One piece in a sewer crawler's dry hull carries both bevel-pinion shafts, and at peak torque each loads its 6200 bearing with 1.5 kN and its 6900 with 0.7 kN, while in reverse the two meshes lift with 1.6 kN, 41 mm ahead of the clutches' mounting face. From that face, the middle plane and the shafts' height, the shafts lie 22 mm to each side, with the 6900s at 0 to 6, the 6200s at 19 to 28, a sleeve pressed in between their outer rings, and 25 mm pinions beyond; the floor is 25 down, and a 12 mm spine has posts, 10 down, for a 6 mm shoulder screw at 8 and an M6 at 42. Each clutch takes two M3 screws 18 above and below its shaft, a tray rests 26 up with M3 screws 31 out, chain rails bolt on 37.5 out and 11 up with M4, both at 8; 150 a year.

The lift in reverse decides the shape. Held only by the shoulder screw, 8 mm from the rear edge, the piece would pull on it with (1.6 × 41 + 0.26 × 25)/8 = 9.0 kN, as the pinions' thrust of 0.26 kN, 25 mm above the floor, tips it too. So a toe runs forward between the pinions until the foot is 50 mm long, and the M6 clamps it almost exactly under the meshes, where the pull is 9.0 × 8/42 = 1.7 kN.

I mill it from 6061, as one block keeps both shafts parallel. The plate is 28 mm thick and 75 mm wide. Each shaft has a 22 mm bore right through and a 30 mm seat 9 mm deep, whose floor takes the pinion's thrust. That seat would leave 0.5 mm of wall at the plate's side, so 37 mm bosses surround it.

The toe is hollowed to 15.5 mm radius round each shaft, which lets the 6200 pass. A 12.1 mm notch fits the spine and clears the posts by 2.2 mm, so the screws press the foot onto the floor.

The part in FreeCAD (millimetres):

```python
"""Pinion bulkhead. At 15 N m on each front axle, the 6200 takes 1.5 kN (C0 2.36) and the 6900 0.7 kN (C0 1.27). The toe reaches under both meshes, where its screw holds 1.7 kN in reverse.

Drawn where it stands in the crawler: x points forward and z up, the clutches' mounting face lies at x = 104, the middle plane at y = 0 and the shafts at z = 100.
"""

import math

import FreeCAD as App
import Part
from FreeCAD import Vector

PITCH = {1.6: 0.35, 2: 0.4, 2.5: 0.45, 3: 0.5, 4: 0.7, 5: 0.8, 6: 1, 8: 1.25, 12: 1.5, 16: 1.5}
CORE = {2: 1.6, 2.5: 2.05, 3: 2.5, 4: 3.3, 5: 4.2, 6: 5, 8: 6.8, 12: 10.5, 16: 14.5}
CLEAR = {1.6: 1.8, 2: 2.4, 2.5: 2.9, 3: 3.4, 4: 4.5, 5: 5.5, 6: 6.6, 8: 9}
LEAD = 0.5
SEAT = 0.01  # interference of a ball bearing's seat (k5, N7)
FLOOR_Z = 75
SPINE_W = 12
POST_TOP = 90
FIT_D = 6
AXLE_Z = 100
DRIVE_Y = 22
PINION_WALL = (104, 132)
WALL_W = 75
WALL_TOP = 126
WALL_SEAT = 107.5
WALL_SCREW_X, WALL_NOTCH, WALL_BOSS = (59, 112), (SPINE_W + 0.1, POST_TOP + 2.2), (37, 10)
TOE_SCREW_X, WALL_TOE_END, WALL_TOE_W, WALL_TOE_TOP = 146, 154, 28, 103
TRAY_SCREW_Y = 31
PINION_BEARINGS, PINION_SEATS = (PINION_WALL[0], PINION_WALL[1] - 9), (22, 30)  # a 6900 at the rear, a 6200 behind the pinion
CLUTCH_PCD = 36
RAIL_SCREW_X = (-90, WALL_SCREW_X[1])
RAIL_SCREW_Z = 111
X, Y, Z = Vector(1, 0, 0), Vector(0, 1, 0), Vector(0, 0, 1)
SIDES = (-1, 1)  # right, left


def drill(shape, places, d, deep, lead=0, way=Z):
    """Holes from each place against that way, with a chamfer or countersink of that width."""
    down = way * -1
    for place in places:
        shape = shape.cut(Part.makeCylinder(d / 2, deep, place, down))
        if lead:
            shape = shape.cut(Part.makeCone(d / 2 + lead, d / 2, lead, place, down))
    return shape


def tap(shape, places, d, deep, way=Z):
    """Blind threads, with the tap drill two pitches deeper."""
    shape = drill(shape, places, d, deep, way=way)
    return drill(shape, places, CORE[d], deep + 2 * PITCH[d], way=way)


def line(a, b):
    return Part.LineSegment(a, b).toShape()


def arc(a, b, c):
    return Part.Arc(a, b, c).toShape()


def bulkhead_plate(x, thick, bosses=False):
    """The plate with rounded corners, and with the bearings' bosses blended into its sides."""
    half, r = WALL_W / 2, 2
    k = r * (1 - math.sqrt(0.5))
    boss_r, blend = WALL_BOSS[0] / 2, 6.5
    rise = math.sqrt((boss_r + blend) ** 2 - (half + blend - DRIVE_Y) ** 2)
    edges = []
    for side, level in ((1, FLOOR_Z), (-1, WALL_TOP)):
        edges.append(line(Vector(x, -side * (half - r), level), Vector(x, side * (half - r), level)))
        axis = drive_axis(x, side)
        flanks, ends = [], []
        for up, z in ((1, FLOOR_Z), (-1, WALL_TOP)):
            end = Vector(x, side * half, z + up * r)
            flank = [arc(Vector(x, side * (half - r), z), Vector(x, side * (half - k), z + up * k), end)]
            if bosses:
                centre = Vector(x, side * (half + blend), AXLE_Z - up * rise)
                start = Vector(x, side * half, centre.z)
                flank.append(line(end, start))
                end = axis + (centre - axis) * (boss_r / (boss_r + blend))
                middle = (start + end) * 0.5 - centre
                middle.normalize()
                flank.append(arc(start, centre + middle * blend, end))
            flanks.append(flank)
            ends.append(end)
        if bosses:
            bridge = arc(ends[0], axis + Vector(0, side * boss_r, 0), ends[1])
        else:
            bridge = line(ends[0], ends[1])
        outline = flanks[0] + [bridge] + flanks[1][::-1]
        edges += outline[::side]  # up the left side, down the right
    return Part.Face(Part.Wire(edges)).extrude(Vector(thick, 0, 0))


def bulkhead_holes(shape, x):
    shape = drill(shape, [Vector(x, 0, WALL_TOP)], FIT_D, WALL_TOP - POST_TOP)
    shape = drill(shape, [Vector(x, 0, WALL_TOP)], 11, WALL_TOP - WALL_SEAT)
    return tap(shape, [Vector(x, s * TRAY_SCREW_Y, WALL_TOP) for s in SIDES], 3, 7)


def drive_axis(x, side):
    return Vector(x, side * DRIVE_Y, AXLE_Z)


rear, front = PINION_WALL
boss_x = front - WALL_BOSS[1]
wall = bulkhead_plate(rear, boss_x - rear)
wall = wall.fuse(bulkhead_plate(boss_x, WALL_BOSS[1], bosses=True)).removeSplitter()

toe = Part.makeBox(WALL_TOE_END - front, WALL_TOE_W, WALL_TOE_TOP - FLOOR_Z, Vector(front, -WALL_TOE_W / 2, FLOOR_Z))
for side in SIDES:
    toe = toe.cut(Part.makeCylinder(PINION_SEATS[1] / 2 + 0.5, WALL_TOE_END - front, drive_axis(front, side), X))
wall = wall.fuse(toe).removeSplitter()

wall = wall.cut(Part.makeBox(WALL_TOE_END - rear, WALL_NOTCH[0], WALL_NOTCH[1] - FLOOR_Z, Vector(rear, -WALL_NOTCH[0] / 2, FLOOR_Z)))
for side in SIDES:
    wall = drill(wall, [drive_axis(rear, side)], PINION_SEATS[0] - SEAT, front - rear, LEAD, way=X * -1)
    wall = drill(wall, [drive_axis(front, side)], PINION_SEATS[1] - SEAT, front - PINION_BEARINGS[1], way=X)  # its floor takes the pinion's thrust
    wall = drill(wall, [drive_axis(front, side) + Z * (s * CLUTCH_PCD / 2) for s in SIDES], CLEAR[3], front - rear, way=X)
    wall = tap(wall, [Vector(RAIL_SCREW_X[1], side * WALL_W / 2, RAIL_SCREW_Z)], 4, 6.2, way=Y * side)
wall = bulkhead_holes(wall, WALL_SCREW_X[1])
wall = drill(wall, [Vector(TOE_SCREW_X, 0, WALL_TOE_TOP)], CLEAR[6], WALL_TOE_TOP - WALL_NOTCH[1])

result = wall.removeSplitter()
Part.show(result)
```
